- Rear half of a see-through gear case in a robot hand; it meets the front half in the plane of three shafts. 50 a year.
- Datum: the camshaft's middle; x along it, heights from it.
- Bearings: camshaft sleeves of 7.5 mm out to x = ±23.5; 1.94 mm journals at heights −11.5 and −20.5, x = ±11 to ±13.2.
- Gears of module 0.5, up to 17.7 mm across; the train is 22 mm wide and open above for push rods.
- Motor 20 mm across, 15 mm over its flats, from −28 to −53; its axis is 7.27 mm in front of the plane.
- Front half: 2.4 mm pegs at (±16, −33); M2 screws at (±16, −18) and (±19.5, −6.7).
- Hand's shell: ledges at height −10 under the outer sleeves; pads 11.1 mm behind the plane at x = ±12.5, with hooks over the case's top at height 7.8; screw posts 2.5 mm behind it at (±16, −40).
- A push on a finger presses the camshaft down with 220 N.

Module 0.5 teeth have 1 mm of working depth, so shafts 0.25 mm out of place lose a quarter of it. That asks for milled bearings. Clear polycarbonate plate can be milled, polished and tapped, and it is tough. The inside is cut first, so that all three half-bores come from one clamping.

The gear room is 22.5 mm wide and 9.5 mm deep, 0.65 mm beyond the largest wheel. With the pads 11.1 mm back, 1.6 mm is left for the floor. Behind the motor the case is only a 2.5 mm plate with a shallow recess for the can's flat.

Wings 5.5 mm thick carry the camshaft's seats out to 23.5 mm and stand on the ledges, so a push goes straight into the shell. The load lies in the parting plane and wedges the halves apart; a tapped hole under each seat lets a screw hold them shut. The upper ears are tapped too, and the lower ones have clearance holes for the screws into the shell. A hole and a slot take the pegs.

CAD program (CadQuery, mm):

```python
"""Drive case back. The camshaft's middle lies at (0, 0.85, 128); Z points up and Y to the back."""

import math
import cadquery as cq

FAR = 60  # reach of a cut that goes right through
SCREW_D = 2
CLEAR_D = 2.6
FLARE = 0.5
RUN = 0.1
PEG_SLOT = 0.6
PART_Y = -4  # palm shell and back shell meet here, in the plane of the knuckles
CAM_T = 5
SLEEVE_D = 7.5
HUB_L = 12
ROD_Y = -4.85
CAM_Y, CAM_Z = PART_Y - ROD_Y, 128
MODULE = 0.5
WORM_WHEEL_Z, PINION_Z, MID_WHEEL_Z, CAM_WHEEL_Z = 18, 12, 24, 34
WORM_PITCH_D = 5.5
HELIX = math.degrees(math.asin(MODULE / WORM_PITCH_D))
LEAD = math.pi * MODULE / math.cos(math.radians(HELIX))
BEARING_D = 2
UPPER_Z = CAM_Z - MODULE * (PINION_Z + CAM_WHEEL_Z) / 2
LOWER_Z = UPPER_Z - MODULE * (PINION_Z + MID_WHEEL_Z) / 2
MOTOR_Y, MOTOR_Z = CAM_Y - (WORM_PITCH_D + WORM_WHEEL_Z * LEAD / math.pi) / 2, 100
MOTOR_D = 20
MOTOR_FLATS = 15
MOTOR_L = 25
CASE_W, CASE_ROOM, CASE_WALL, CASE_EDGE, POCKET_R = 27, HUB_L + 2 * CAM_T + 0.5, 1.6, 1.5, 2.3
MOTOR_BAY, WORM_BAY = (MOTOR_Z - MOTOR_L - 0.15, MOTOR_Z + 0.05), (MOTOR_Z + 2, MOTOR_Z + 13.5)
CASE_BOTTOM, CASE_TOP, CASE_FLARE = MOTOR_BAY[0] - CASE_WALL, CAM_Z + 7.5, 0.6
GEAR_ROOM = 9.5
MOTOR_RECESS = MOTOR_Y + (MOTOR_FLATS + RUN) / 2 - CAM_Y
CASE_BULGE = WORM_BAY[0] - CASE_WALL
EAR_X, EAR_W, EAR_T, EAR_Z, EAR_R, EAR_FILLET = 16, 5.4, 2.5, (88, 110), 1.8, 3.2  # the lower screws go on into the back shell
CASE_PEG_Z = 95
CASE_PEG_HOLE = 2.5
WING_X, WING_Z, WING_T = 23.5, 118, 5.5  # wings carry the camshaft's seats out to the outer cams
WING_SCREW = (121.3, 19.5)
PARTING = cq.Plane(origin=(0, CAM_Y, 0), xDir=(0, 0, 1), normal=(0, 1, 0))  # local x is Z, local y is X


def block_between(xs, ys, zs):
    return (
        cq.Workplane("XY", origin=(min(xs), min(ys), min(zs)))
        .box(abs(xs[1] - xs[0]), abs(ys[1] - ys[0]), abs(zs[1] - zs[0]), centered=False)
    )


def rounds(plane, places, d, length):
    """Bosses or holes that start on the plane and run along its normal."""
    return cq.Workplane(plane).pushPoints(places).circle(d / 2).extrude(length)


def peg_holes(places, d, depth):
    """A round hole for the first peg, and a slot toward it for the second."""
    slot = cq.Workplane(PARTING).pushPoints(places[1:]).slot2D(PEG_SLOT + d, d, 90).extrude(depth)
    return rounds(PARTING, places[:1], d, depth).union(slot)


CASE_PEGS = [(CASE_PEG_Z, -EAR_X), (CASE_PEG_Z, EAR_X)]
LOWER_EARS, UPPER_EARS, WING_SCREWS = ([(z, -x), (z, x)] for z, x in ((EAR_Z[0], EAR_X), (EAR_Z[1], EAR_X), WING_SCREW))


def mirrored(corners, depth):
    """A block from the parting toward the back, from corners (z, x, radius) on one side."""
    points = [(z, x) for z, x, r in corners] + [(z, -x) for z, x, r in corners[::-1]]
    block = cq.Workplane(PARTING).polyline(points).close().extrude(depth)
    for z, x, r in corners:
        if r:
            block = (
                block.edges("|Y")
                .filter(lambda e: math.hypot(e.Center().z - z, abs(e.Center().x) - x) < 0.01)
                .fillet(r)
            )
    return block


def case_block():
    side, ear, low, high = CASE_W / 2, EAR_X + EAR_W / 2, EAR_Z[0] - EAR_W / 2, EAR_Z[1] + EAR_W / 2
    return mirrored([(CASE_BOTTOM, side, CASE_EDGE), (low, side, EAR_FILLET), (low, ear, EAR_R), (high, ear, EAR_R), (high, side, POCKET_R),
                     (WING_Z, side, POCKET_R), (WING_Z, WING_X, FLARE), (CASE_TOP, WING_X, CASE_EDGE)], GEAR_ROOM + CASE_WALL)


def gear_room():
    """Open and flared at the top, for the push rods."""
    side = CASE_ROOM / 2
    return mirrored([(WORM_BAY[0], side, POCKET_R), (CAM_Z + 4, side, 0), (CASE_TOP, side + CASE_FLARE, 0),
                     (CASE_TOP + 5, side + CASE_FLARE, POCKET_R)], GEAR_ROOM)


def motor_bay():
    """Its ends are widened to clear the can's corners."""
    ends = (
        cq.Workplane(PARTING)
        .pushPoints([(MOTOR_BAY[0] + POCKET_R, 0), (MOTOR_BAY[1] - POCKET_R, 0)])
        .slot2D(CASE_ROOM, 2 * POCKET_R, 90)
        .extrude(MOTOR_RECESS)
    )
    return (
        cq.Workplane(PARTING)
        .center(sum(MOTOR_BAY) / 2, 0)
        .rect(MOTOR_BAY[1] - MOTOR_BAY[0] - 2 * POCKET_R, MOTOR_D + RUN)
        .extrude(MOTOR_RECESS)
        .union(ends)
    )


def lowest_seat():
    """The lowest ends round, inside the ears."""
    end, r = CASE_W / 2, BEARING_D / 2
    bend = r * math.sqrt(0.5)
    return (
        cq.Workplane("XZ", origin=(0, CAM_Y, LOWER_Z))
        .moveTo(-end - r, 0)
        .threePointArc((-end - bend, bend), (-end, r))
        .lineTo(end, r)
        .threePointArc((end + bend, bend), (end + r, 0))
        .close()
        .revolve(360, (0, 0, 0), (1, 0, 0))
    )


case = case_block()
case = case.cut(block_between((-FAR, FAR), (CAM_Y + EAR_T, FAR), (CASE_BOTTOM, CASE_BULGE)))
for side in (1, -1):
    case = case.cut(block_between((side * CASE_W / 2, side * FAR), (CAM_Y + WING_T, FAR), (CASE_BOTTOM, CASE_TOP)))
case = case.cut(gear_room()).cut(motor_bay())

# bearing seats
wing_end = cq.Plane(origin=(-WING_X, 0, 0), xDir=(0, 1, 0), normal=(1, 0, 0))
case = (
    case.cut(rounds(wing_end, [(CAM_Y, CAM_Z)], SLEEVE_D + RUN, 2 * WING_X))
    .cut(rounds(wing_end, [(CAM_Y, UPPER_Z)], BEARING_D, 2 * WING_X))
    .cut(lowest_seat())
)

# screws and pegs
case = (
    case.cut(rounds(PARTING, LOWER_EARS, CLEAR_D, EAR_T))
    .cut(rounds(PARTING, UPPER_EARS + WING_SCREWS, SCREW_D, WING_T))
    .cut(peg_holes(CASE_PEGS, CASE_PEG_HOLE, EAR_T))
)

result = case
```
